- Outer half of a toy robot's hollow right thigh; it hinges at hip and knee and hides a link.
- Datum: hip axis on the joint face with the inner half; y rearward, z up, v outward. All mm.
- Hip: 5 rod at (0, 0); on its end a cap 8 across, from v 5 to 10.5.
- Knee at (0, -42): turns on a 4.4 boss; the shin's cheek starts at v 12.5.
- Inner half: 2.2 tapping screws arrive at (-15.5, -29.5) and (8.5, -12.5).
- Link: 4 thick, centred on v 0, leaves below the knee. It stays parallel to the line from hip to knee; its pivot, at (-8.5, -7.5) in mid-swing, moves round the hip by 12 degrees each way.
- Motor leads: two, 0.9 thick; they come in through the inner half at (1.5, -8), pass behind the knee boss and leave below it.
- Cover pad: seat at v 13.4 at z -12, leaning inward 8.5 degrees going up; 4.6 spigots at y -2, z -10 and -22; two hooks 5 wide at z -19.5, outer faces at y -11.5 and 7.5, barbs at v 6.
- Torque test at the hip: 0.34 N m.
- 100,000 a year.

The half has to carry two hinges, guide a link and take a snapped pad, all reachable from one direction. That suits an ABS injection moulding with a 1.7 mm wall, pulled straight outward.

The hip bore is 5.15 for the rod and opens to 8.6 at v 4.8, so the rod's cap has a step to hold the thigh by, with 0.2 of play. The knee bore is 4.65 on its 4.4 boss. The knuckle ends at v 12.3, 0.2 short of the shin's cheek.

Two posts with 1.76 pilots take the screws; their tips enter the other half by 1.5 and locate it. A curved rib stops 2.2 from the joint face, 0.2 beside the link, and the knuckle is open below, from y -13 to 5, so that the link can pass in front of the knee boss and the motor leads behind it.

The pad's seat is a slanted flat with two 4.7 holes. Each hook has a slot 5.2 wide with a rib behind it, and the barb catches on the rib's end at v 6.3. A 2 mm skirt stands in front of the knuckle.

CAD program (build123d, mm):

```python
"""Right thigh outer."""

import math
from dataclasses import dataclass
from functools import cache
from typing import Callable
from build123d import *

X, Y, Z = Vector(1, 0, 0), Vector(0, 1, 0), Vector(0, 0, 1)
INNER = -X
OUTER = X
WALL = 1.7
DRAFT = math.tan(math.radians(2))
PIN_DRAFT = math.tan(math.radians(0.7))
RIB = 1.2
PLAY = 0.2  # between moulded pieces that move
OVERRUN = 2  # a body runs this far past its parting before it is trimmed
PILOT_D, PILOT_DEEP, CLEAR_D = 1.76, 17, 2.5
POST_D, WELL_D, WELL_BOSS_D = 4.4, 4.6, 7
SPIGOT, WELL_FLOOR = 1.5, 1.5
THIGH_L = 42
SWING = 12
KNEE_R = 9.5
KNUCKLE_R = 8.6
KNUCKLE_HALF = 12.3
THIGH = ([(-42, -25, 8, 17, 15), (-34, -25.5, 11, 17.8, 16.5), (-20, -21.5, 15.5, 17, 15.8), (-5, -15.5, 16, 14, 13.5), (4, -9.5, 13, 11.5, 11.3), (8.3, -4, 9, 7, 7), (9.5, -0.5, 5, 3, 3)], (0.8, 0.78, 0.5), "smooth")
THIGH_HEM = [(-40, -26.5), (-25.5, -33.5), (-19, -37.5), (30, -37.5), (30, -60), (-40, -60)]
THIGH_SCOOP, THIGH_FLAT = [(-30, -13), (-12, -17), (30, -17), (30, 20), (-30, 20)], 11
THIGH_SCREWS = {(-15.5, -29.5): 0, (8.5, -12.5): 0}
KNUCKLE_NECK, KNUCKLE_SKIRT = [(-15, -45), (-2, -45), (7.4, -41.5), (7.4, -30), (-15, -30)], (-15.3, -13.3, -48.6, -36)
PAD_AT = Vector(13.4, -2, -12)
PAD_SLANT = -0.15
CLIP_Y, CLIP_Z, CLIP_W, CLIP_T, CLIP_L, CLIP_BARB = 9.5, -7.5, 5, 1.1, 8.5, 0.6  # the pad's two snap hooks
PAD_SPIGOT_D, PAD_SPIGOTS = 4.6, (-10, 2)  # they locate it and take knocks
LINK = (-8.5, -7.5)  # from hip and knee to the pins of the link that keeps the sole level
LINK_T = 4
LINK_SLEEVE_D = 6.6
FUNNEL = 0.6
HIP_CAP_D = 8
HIP_CAP_AT = 5
ROD_D = 5
LINK_ROD_D = 4
ROCKER_PEG, ROCKER_PEG_D, ROCKER_PEG_END = (8, 0), 5, 20.5
THIGH_WIRE_HOLE, THIGH_WIRE_D = (1.5, -8), 3


def spot(pull, u, z, v=0.0):
    """The point u across, z up and v along the pull."""
    return (Y if pull.X else X) * u + Z * z + pull * v


def eased(points, ease=0.0, sharp=()):
    """A closed wire through corner points, each corner rounded over the length ease."""
    if not ease:
        return Wire.make_polygon(points)
    corners = []
    for k, point in enumerate(points):
        ways = [other - point for other in (points[k - 1], points[(k + 1) % len(points)])]
        corners.append([point + way.normalized() * min(ease, 0.45 * way.length) * (k not in sharp) for way in ways])
    edges = []
    for k, (before, after) in enumerate(corners):
        if k not in sharp:
            edges.append(Edge.make_bezier(before, points[k], after))
        edges.append(Edge.make_line(after, corners[(k + 1) % len(points)][0]))
    return Wire(edges)


def inset(outline, by):
    """An outline with every side moved inward."""
    turn = math.copysign(1, sum(a[0] * b[1] - a[1] * b[0] for a, b in zip(outline, [*outline[1:], outline[0]])))
    points, moved = [Vector(*p) for p in outline], []
    for k, point in enumerate(points):
        a, b = (Z.cross(side).normalized() * turn for side in (point - points[k - 1], points[(k + 1) % len(points)] - point))
        corner = point + (a + b) * (by / (1 + a.dot(b)))
        moved.append((corner.X, corner.Y))
    return moved


def oblong(u0, u1, z0, z1):
    return [(u0, z0), (u1, z0), (u1, z1), (u0, z1)]


def tiers(outline, pull, steps, ease=0.0):
    """A loft along the pull through an outline that is inset at each step (v, inset)."""
    return Solid.make_loft([eased([spot(pull, u, z, v) for u, z in inset(outline, by)], ease) for v, by in steps], ruled=True)


def prism(outline, pull, v0, v1, draft=PIN_DRAFT, wall=0.0, ease=0.0):
    """An outline drawn from v0 to v1; it narrows on the way by its draft."""
    return tiers(outline, pull, [(v0, wall), (v1, wall + abs(v1 - v0) * draft)], ease)


def turned(profile, origin, axis, seam=None):
    """A profile of (radius, height) revolved about an axis."""
    seam = seam or (X if abs(axis.Z) > 0.9 else Z)
    face = Face(Wire.make_polygon([origin + seam * r + axis * h for r, h in profile]))
    return Solid.revolve(face, 360, Axis(origin, axis))


def rod(at, pull, d, v0, v1, draft=0.0):
    """A round bar along the pull, d across at v0; it widens on the way by its draft."""
    return turned([(0, v0), (d / 2, v0), (d / 2 + abs(v1 - v0) * draft, v1), (0, v1)], spot(pull, *at), pull)


def funnelled(at, pull, d, mouth, end, funnel=FUNNEL):
    """A hole along the pull with a lead-in at its mouth."""
    way = math.copysign(1, end - mouth)
    return turned([(0, mouth - way * 0.1), (d / 2 + funnel + 0.1, mouth - way * 0.1), (d / 2, mouth + way * funnel), (d / 2, end), (0, end)], spot(pull, *at), pull)


def beyond(origin, normal, size=400):
    """All that lies on the far side of a plane."""
    plane = Plane(origin, z_dir=normal)
    return Solid.make_box(size, size, size, Plane(origin - (plane.x_dir + plane.y_dir) * size / 2, plane.x_dir, normal))


def behind(pull, v=0.0, slant=0.0):
    """All that lies on the other half's side of the parting."""
    return beyond(Z * 130 + X * slant * 130 + pull * v, -(pull - Z * slant * pull.X), 600)


def flowing(rows, count):
    """Rows on smooth curves that pass through the given ones and never overshoot them."""
    steps = [math.dist(a[:4], b[:4]) for a, b in zip(rows, rows[1:])]
    rates = [[(q - p) / h for p, q in zip(a, b)] for a, b, h in zip(rows, rows[1:], steps)]
    slopes = [rates[0], *([2 * p * q / (p + q) if p * q > 0 else 0 for p, q in zip(a, b)] for a, b in zip(rates, rates[1:])), rates[-1]]
    out = []
    for i in range(count):
        s, k = i * sum(steps) / (count - 1), 0
        while k < len(steps) - 1 and s > steps[k]:
            s, k = s - steps[k], k + 1
        t, h = s / steps[k], steps[k]
        out.append([(1 + 2 * t) * (1 - t) ** 2 * a + t * (1 - t) ** 2 * h * p + t * t * (3 - 2 * t) * b + t * t * (t - 1) * h * q for a, b, p, q in zip(rows[k], rows[k + 1], slopes[k], slopes[k + 1])])
    return out


def row_at(rows, z):
    a, b = next(((a, b) for a, b in zip(rows, rows[1:]) if z <= b[0]), rows[-2:])
    t = min(max((z - a[0]) / (b[0] - a[0]), 0), 1)
    return [z, *(p + (q - p) * t for p, q in zip(a[1:], b[1:]))]


def row_inside(rows, z, wall):
    """The sizes at z of the surface that lies a wall's thickness inside the rows."""
    near = [(row_at(rows, z + wall * math.sin(k * math.pi / 24)), wall * math.cos(k * math.pi / 24)) for k in range(-12, 13)]
    least = min if wall > 0 else max
    return [z, -least(-r[1] - w for r, w in near), least(r[2] - w for r, w in near), least(r[3] - w for r, w in near)]


def section(row, pull, form, wall, lean, slant):
    """One half section: round, with form = (fullness, fullness, place of the crown), or bevelled, with form = (bevel, bevel, ease)."""
    z, u0, u1, high, tilt = row
    past, lean = OVERRUN + 1, min(lean, 0.2 * (u1 - u0) / high)
    place = lambda u, v: spot(pull, u, z + tilt * v, v) + X * slant * (z + tilt * v)
    low, far = (lambda v: place(u0 + lean * v, v)), (lambda v: place(u1 - lean * v, v))
    if isinstance(form[0], tuple):
        room = (u1 - u0) / 2 - lean * high
        (a, b), (c, d) = ((min(du * (left := max(1 - wall / (du + dv), 0.4)), 0.85 * room), min(dv * left, 0.75 * high)) for du, dv in form[:2])
        corners = [low(-past), low(high - b), place(u0 + lean * high + a, high), place(u1 - lean * high - c, high), far(high - d), far(-past)]
        return eased(corners, max(form[2] - wall / 2, 0) if form[2] > 2 or wall < 0.8 else 0, sharp=(0, 5))
    k0, k1, crown = form[0], form[1], u0 + (u1 - u0) * form[2]
    top = lambda u, k: place(crown + (u - crown) * k, high)
    poles = [low(-past), low(-past / 2), low(0), low(high * k0), top(u0 + lean * high, k0), top(crown, 0), top(u1 - lean * high, k1), far(high * k1), far(0), far(-past / 2), far(-past)]
    curve = Edge.make_bspline(poles, [0, 0, 0, 0, 0.5, 1, 2, 3, 4, 5, 5.5, 6, 6, 6, 6], 3)
    return Wire([curve, Edge.make_line(poles[-1], poles[0])])


def body(shape, pull, wall=0.0, slant=0.0):
    """One half of a sculpted body, or with wall the room inside it.

    shape is (rows, form, "smooth" or "ruled"); a row is (z, u0, u1, front or inner depth, back or outer depth, tilt).
    """
    given, form, kind = shape
    side, rows = 4 if pull.X + pull.Y > 0 else 3, []
    for k, row in enumerate(given):
        rows.append([*row[:3], row[side], (row[5] if len(row) > 5 else 0) + DRAFT * (1 - 2 * k / (len(given) - 1))])
    fine = flowing(rows, 80) if kind == "smooth" else rows
    z0, z1 = rows[0][0] + wall, rows[-1][0] - wall
    if wall:
        levels = [z0, *(r[0] for r in fine[1:-1] if z0 + 0.4 < r[0] < z1 - 0.4), z1]
        tilts = [row_at(fine, z + wall * (2 * (z - z0) / (z1 - z0) - 1))[4] for z in levels]
        fine = [[*row_inside(fine, z, wall), tilt] for z, tilt in zip(levels, tilts)]
    rows = flowing(fine, 14) if kind == "smooth" else fine
    wires = []
    for k, row in enumerate(rows):
        steep = max(math.hypot(1, max(abs(b[1] - a[1]), abs(b[2] - a[2])) / (b[0] - a[0])) for a, b in zip(rows[max(k - 1, 0):], rows[max(k, 1):k + 2]))
        wires.append(section(row, pull, form, wall, DRAFT * min(steep, 3), slant))
    return Solid.make_loft(wires, ruled=kind == "ruled").cut(behind(pull, -OVERRUN, slant))


def rib(outline, pull, v0=0.0, v1=40.0):
    """A rib that stands from the wall down to v0."""
    return prism(outline, pull, v0, v1, -PIN_DRAFT)


def post(at, pull, v=0.0):
    """A boss with a screw's pilot hole; its tip enters the other half."""
    tip, r = v - SPIGOT, POST_D / 2
    return turned([(0, tip + PILOT_DEEP), (PILOT_D / 2 - PILOT_DEEP * PIN_DRAFT, tip + PILOT_DEEP), (PILOT_D / 2, tip), (r - 0.3, tip), (r, tip + 0.3), (r + 45 * PIN_DRAFT, tip + 45), (0, tip + 45)], spot(pull, *at), pull)


def well_boss(at, pull, v=0.0):
    """The boss round a screw's well, with the socket that takes a post."""
    r = POST_D / 2 + 0.1
    return turned([(0, v + SPIGOT), (r, v + SPIGOT), (r, v + 0.3), (r + 0.2, v), (WELL_BOSS_D / 2, v), (WELL_BOSS_D / 2 + 45 * PIN_DRAFT, v + 45), (0, v + 45)], spot(pull, *at), pull)


def well(at, pull, v=0.0):
    seat = v + SPIGOT + WELL_FLOOR
    return turned([(0, v), (CLEAR_D / 2, v), (CLEAR_D / 2, seat), (WELL_D / 2, seat), (WELL_D / 2 + 45 * PIN_DRAFT, seat + 45), (0, seat + 45)], spot(pull, *at), pull)


@dataclass
class Shell:
    """The features of a half shell."""

    skin: Callable  # (pull, wall): the outer body, or the room inside it
    pull: Vector
    posts: dict = ()  # screws that bite here
    wells: dict = ()  # screws whose heads sit here
    inside: list = ()  # ribs and bosses, which end at the wall
    raised: list = ()  # pegs, lugs and reliefs
    notches: list = ()  # openings that reach the parting
    recesses: list = ()  # grooves and holes from outside
    side_holes: list = ()  # (hole, way of its side core)
    hollows: list = ()  # recesses of the skin that are open toward the parting
    bores: list = ()  # holes through wall and bosses
    slant: float = 0.0
    wall: float = WALL

    def level(self, at):
        return self.slant * at[1] * self.pull.X

    def joint(self, at):
        """Where a screw's post meets its well."""
        return self.level(at) + (self.posts[at] if at in self.posts else -self.wells[at])


def moulded(shell):
    """A half shell: its skin, hollowed round its bosses, with what stands out of it and its openings."""
    pull = shell.pull
    bosses = [*(post(at, pull, shell.joint(at)) for at in shell.posts), *(well_boss(at, pull, shell.joint(at)) for at in shell.wells), *shell.inside]
    raised = [*shell.raised, *(well_boss(at, pull, shell.joint(at)) & behind(pull, 0.5, shell.slant) for at in shell.wells if shell.wells[at])]
    room = shell.skin(pull, shell.wall).fuse(behind(pull, 0, shell.slant))
    with BuildPart() as half:
        add(shell.skin(pull, 0))
        if shell.recesses:
            add(shell.recesses, mode=Mode.SUBTRACT)
        add(room.cut(*bosses) if bosses else room, mode=Mode.SUBTRACT)
        if raised:
            add(raised)
        for cuts in (shell.notches, shell.bores, [well(at, pull, shell.joint(at)) for at in shell.wells], [hole for hole, _ in shell.side_holes]):
            if cuts:
                add(cuts, mode=Mode.SUBTRACT)
    return half.part


def disc(at, pull, r, r_top, v_base, v_rim, v_top, wall):
    """A round boss with a conical shoulder."""
    return turned([(0, v_base), (r - wall + (v_rim - v_base) * DRAFT, v_base), (r - wall, v_rim - wall / 2), (r_top - wall / 2, v_top - wall), (0, v_top - wall)], spot(pull, *at), pull)


def thigh_skin(pull, wall):
    knee = (0, -THIGH_L)
    cuts = [prism(THIGH_HEM, pull, -5, 25, -DRAFT, -wall), rod(knee, pull, 2 * (KNEE_R + 0.5 + wall), KNUCKLE_HALF - wall, 25, DRAFT)]
    if pull == INNER:
        cuts.append(tiers(THIGH_SCOOP, pull, [(THIGH_FLAT - wall, -wall / 2), (THIGH_FLAT + 9 - wall, -wall / 2 - 5)]))
    else:
        cuts.append(beyond(PAD_AT - X * wall, X - Z * PAD_SLANT))
    knuckle = disc(knee, pull, KNUCKLE_R - 0.5, KNUCKLE_R - 1.5, -OVERRUN, KNUCKLE_HALF - 1 - wall, KNUCKLE_HALF, wall)
    return body(THIGH, pull, wall).cut(*cuts).fuse(knuckle, prism(KNUCKLE_NECK, pull, -OVERRUN, KNUCKLE_HALF - wall, wall=wall))


def link_arc(pull, out, width, angles, v0, draft=0.0):
    """A band about the hip, out from the path of the link's sleeve and between two angles from its middle; it runs from v0 through the wall."""
    reach, way = math.hypot(*LINK), math.degrees(math.atan2(LINK[1], LINK[0]))
    faces = []
    for v, wide in ((v0, width), (20, width + 2 * (20 - v0) * draft)):
        with BuildSketch(Plane.YZ.offset(v * pull.X)) as band:
            SlotArc(Edge.make_circle(reach + out, start_angle=way + angles[0], end_angle=way + angles[1]), wide)
        faces.append(band.sketch.face())
    return Solid.make_loft([face.outer_wire() for face in faces], ruled=True)


def swing_slot():
    """The link rod passes through it, and its ends are the hip's stops."""
    half = SWING - math.degrees(PLAY / math.hypot(*LINK))
    return link_arc(INNER, 0, LINK_ROD_D + 2 * PLAY + 0.1, (-half, half), THIGH_FLAT - WALL - 1)


def thigh_half(pull):
    """The thigh turns on the hip rod above and on the shin's knee bosses below. Curved ribs keep the link's sleeve in line with the slot."""
    knee, boss_d = (0, -THIGH_L), WELL_BOSS_D if pull == INNER else POST_D
    inside = [rod((0, 0), pull, ROD_D + 3.2, 0, 20, PIN_DRAFT), rod(knee, pull, boss_d + 2.8, 0, 20, PIN_DRAFT)]
    bores = [rod((0, 0), pull, ROD_D + 0.15, -1, 20, PIN_DRAFT * 0.8), rod(knee, pull, boss_d + 0.25, -1, 20, PIN_DRAFT)]
    skirt = prism(oblong(*KNUCKLE_SKIRT), pull, 0, KNUCKLE_HALF - 0.3)
    notches = [prism(oblong(-13, 5, -THIGH_L - 10, -THIGH_L - 1), pull, -3, LINK_T / 2 + 1.4).cut(inside[1])]
    beside = LINK_T / 2 + PLAY
    if pull == INNER:
        guide = (LINK_SLEEVE_D + RIB) / 2 + PLAY
        inside += [link_arc(pull, -guide, RIB, (-16, 16), beside, PIN_DRAFT), link_arc(pull, guide, RIB, (-2, 16), beside, PIN_DRAFT)]
        bores += [swing_slot(), rod(THIGH_WIRE_HOLE, pull, THIGH_WIRE_D, 6, 20), funnelled((0, 0), pull, ROD_D, THIGH_FLAT, 8)]
        notches.append(rod(ROCKER_PEG, pull, 2, 6, ROCKER_PEG_END - 1.5, -PIN_DRAFT))  # cores the peg
        raised = [skirt, rod(ROCKER_PEG, pull, ROCKER_PEG_D, ROCKER_PEG_END, THIGH_FLAT - 1, PIN_DRAFT)]
        return Shell(thigh_skin, pull, wells=THIGH_SCREWS, inside=inside, raised=raised, notches=notches, bores=bores)
    inside += [rod((0, 0), pull, HIP_CAP_D + 3.2, HIP_CAP_AT - 1.6, 20, PIN_DRAFT), link_arc(pull, 0, RIB, (-6, 10), beside, PIN_DRAFT)]
    bores += [rod((0, 0), pull, HIP_CAP_D + 0.6, HIP_CAP_AT - PLAY, 20, PIN_DRAFT), *[rod((PAD_AT.Y, PAD_AT.Z + z), pull, PAD_SPIGOT_D + 0.1, 9, 20) for z in PAD_SPIGOTS]]
    catch, z, half = PAD_AT.X + PAD_SLANT * CLIP_Z - CLIP_L + 0.3, PAD_AT.Z + CLIP_Z, CLIP_W / 2 + 0.1
    for s in (-1, 1):  # a slot for each of the pad's hooks, and a rib behind whose end it catches
        face = PAD_AT.Y + s * (CLIP_Y + 0.15)
        inside.append(rib(oblong(face, face + s * RIB, z - half, z + half), pull, catch, 20))
        bores.append(prism(oblong(face - s * 0.1, face - s * (CLIP_T + CLIP_BARB + 0.4), z - half, z + half), pull, PAD_AT.X - 2, 20, 0))
    return Shell(thigh_skin, pull, posts=THIGH_SCREWS, inside=inside, raised=[skirt], notches=notches, bores=bores)


@cache
def make_left_thigh_outer():
    return moulded(thigh_half(OUTER))


piece = make_left_thigh_outer()

with BuildPart() as right:
    add(piece)
    mirror(about=Plane.YZ, mode=Mode.REPLACE)

result = right.part
```
